A drone's lamp has a round plate, 165 mm across, whose underside is z = 0, and this ring joins a plastic dome to it, 200 times a year. Six 2.9 mm tapping screws come down through the plate on a 78.5 mm radius at 0, ±45, ±135 and 180°, a 0.5 mm soft pad under the plate must seal on the ring, and the dome's skirt, 84.8 mm in inner radius, is screwed on at 30, 150 and 270° at z = -4.1, with a 3 mm foam gasket, 153 to 162 mm across, to be squeezed to 2 mm above the dome's shelf at z = -9. Rain on the plate must run off; the ring is the lamp's visible border and may reach 120 mm from the axis, but two 20 mm legs pass at 0 and 180°, 101 mm out at z = 0 and leaning inward by 15° as they rise.

The ring needs a groove, bosses, side holes and an undercut border, at 200 a year. Laser-sintered PA12 gives them all without a mould.

A spigot of 84.2 mm radius enters the dome. Its groove ends at z = -7, which leaves the gasket 2 mm. Three pads stand 0.4 mm proud behind the dome's screws, so the skirt is backed and doesn't dent.

The ledge under the plate lies at z = -0.4, and squeezes the 0.5 mm pad by 0.1. Six 5 mm bosses rise to z = 0 and take the screws' clamping load past the pad. Six drains, 4 × 1.6 mm, let rain out beside the plate's edge.

The border is a 1.6 mm flare with six lobes, from 92 to 114 mm in radius. Two of its troughs face the legs, and it is trimmed to 1 mm from them.

CAD program (FreeCAD, mm):

```python
"""Lamp rim. Six-lobed flared rim; z = 0 is the lamp plate's underside."""

import math
import FreeCAD as App
import Part
from FreeCAD import Vector

TAPPING_PILOT = 2.3
ARM_Z = 250
PLATE_T, PLATE_GAP = 2, 35
DECK_LOW = ARM_Z - PLATE_GAP / 2  # height above the ground of the drone's lower frame plate, from which the lamp hangs
PLATE_UNDER = DECK_LOW - PLATE_T
TUBE_D = 20
LEG_TUBE_L = 205
SKID_X, SKID_Z, LEG_SPLAY = 126, 15, 15
CAGE_DROP = 10
CAGE_H = 70
ROOF_Z = PLATE_UNDER - CAGE_DROP - PLATE_T
FLOOR_TOP = ROOF_Z - CAGE_H
FLOOR_Z = FLOOR_TOP - PLATE_T
LAMP_POST_L = 35
LAMP_PLATE_D = 165
LAMP_PLATE_T = 3
LAMP_TOP = FLOOR_Z - LAMP_POST_L
LAMP_UNDER = LAMP_TOP - LAMP_PLATE_T
RIM_R, RIM_FLARE, RIM_T, LOBES, LOBE_R, TROUGH_R = 87.5, 47, 1.6, 6, 114, 92
RIM_SCREW_R, RIM_SCREW_ANGLES = 78.5, (0, 45, 135, 180, 225, 315)
RIM_DRAIN, RIM_DRAIN_Z, RIM_DRAIN_ANGLE = (4, 1.6), 0.9, 15
RIM_SPIGOT, RIM_SPIGOT_H, RIM_BOSS, PAD_GAP = (74.5, 84.2), 7, 5, 0.4
DOME_SCREWS = (270, 30, 150)
DOME_SCREW_Z = -4.1
RIM_LEDGE = 0.7
DOME_PAD = (5, 0.4)
GASKET_D = (153, 162)
GASKET_GROOVE = 1.4
GASKET_PLAY = 0.5
DOME_PILOT_L = 8  # blind
UP, DOWN = Vector(0, 0, 1), Vector(0, 0, -1)


def polar(r, angle):
    return r * math.cos(math.radians(angle)), r * math.sin(math.radians(angle))


def tan(angle):
    return math.tan(math.radians(angle))


def turned(points):
    """A body of revolution about z through (radius, z) corners."""
    corners = [Vector(r, 0, z) for r, z in points]
    profile = Part.Face(Part.makePolygon(corners + corners[:1]))
    return profile.revolve(Vector(0, 0, 0), UP, 360)


def ring(outer, inner, height):
    return Part.makeCylinder(outer / 2, height).cut(Part.makeCylinder(inner / 2, height))


RIM_HOLES = [Vector(*polar(RIM_SCREW_R, a), 0) for a in RIM_SCREW_ANGLES]


def leg_place(side):
    """At a leg's foot, with z up the leg; side 1 is the leg at 0°, and -1 the one at 180°."""
    turn = App.Placement(Vector(0, 0, 0), App.Rotation(UP, 90 - 90 * side))
    return turn * App.Placement(Vector(SKID_X, 0, SKID_Z), App.Rotation(Vector(0, 1, 0), -LEG_SPLAY))


inner, spigot = RIM_SPIGOT
reach, skin = LOBE_R + 4, RIM_T / math.sin(math.radians(RIM_FLARE))
rise = (reach - RIM_R) / tan(RIM_FLARE) + 1
seat, foot = LAMP_PLATE_D / 2 + 0.3, -RIM_SPIGOT_H - GASKET_GROOVE
rim = turned([(inner, -PAD_GAP), (inner, foot), (spigot - 0.3, foot), (spigot, foot + 0.3), (spigot, -RIM_LEDGE), (RIM_R, -RIM_LEDGE),
              (RIM_R, 1), (reach, rise), (reach, rise + skin), (RIM_R, 1 + skin), (seat, 1 + skin), (seat, -PAD_GAP)])
groove = ring(GASKET_D[1] + 2 * GASKET_PLAY, GASKET_D[0] - 2 * GASKET_PLAY, GASKET_GROOVE)
rim = rim.cut(groove.translated(Vector(0, 0, foot)))

outline = Part.BSplineCurve()
outline.interpolate([Vector(*polar((LOBE_R + TROUGH_R) / 2 - (LOBE_R - TROUGH_R) / 2 * math.cos(math.radians(LOBES * a)), a), -10)
                     for a in range(0, 360, 10)], PeriodicFlag=True)
rim = rim.common(Part.Face(Part.Wire([outline.toShape()])).extrude(Vector(0, 0, 60)))

# room for the legs
leg = Part.makeCylinder(TUBE_D / 2 + 1, LEG_TUBE_L)
drop = App.Placement(Vector(0, 0, -LAMP_UNDER), App.Rotation())
rim = rim.cut([leg.transformed((drop * leg_place(s)).toMatrix()) for s in (1, -1)])

# the screws clamp through these, and the pad seals the ledge between them
rim = rim.fuse([Part.makeCylinder(RIM_BOSS / 2, PAD_GAP, p, DOWN) for p in RIM_HOLES]).removeSplitter()
rim = rim.cut([Part.makeCylinder(TAPPING_PILOT / 2, RIM_SPIGOT_H, p, DOWN) for p in RIM_HOLES])

pads, pilots = [], []
for a in DOME_SCREWS:
    face = Vector(*polar(spigot + DOME_PAD[1], a), DOME_SCREW_Z)
    inward = Vector(*polar(-1, a), 0)
    pads.append(Part.makeCylinder(DOME_PAD[0] / 2, 1, face, inward))  # backs the dome's skirt under the screw's head
    pilots.append(Part.makeCylinder(TAPPING_PILOT / 2, DOME_PILOT_L + DOME_PAD[1], face, inward))
rim = rim.fuse(pads).removeSplitter().cut(pilots)

# rain runs out here; below the sill, at z = 0.1, up to 0.5 mm of it stays beside the pad's edge
drain_l = 2 * (RIM_R - seat)
drain_w, drain_h = RIM_DRAIN
drain = Part.makeBox(drain_l, drain_w, drain_h, Vector(RIM_R - 1 - drain_l / 2, -drain_w / 2, RIM_DRAIN_Z - drain_h / 2))
rim = rim.cut([drain.rotated(Vector(0, 0, 0), UP, RIM_DRAIN_ANGLE + i * 360 / LOBES) for i in range(LOBES)])

result = rim.removeSplitter()
Part.show(result)
```
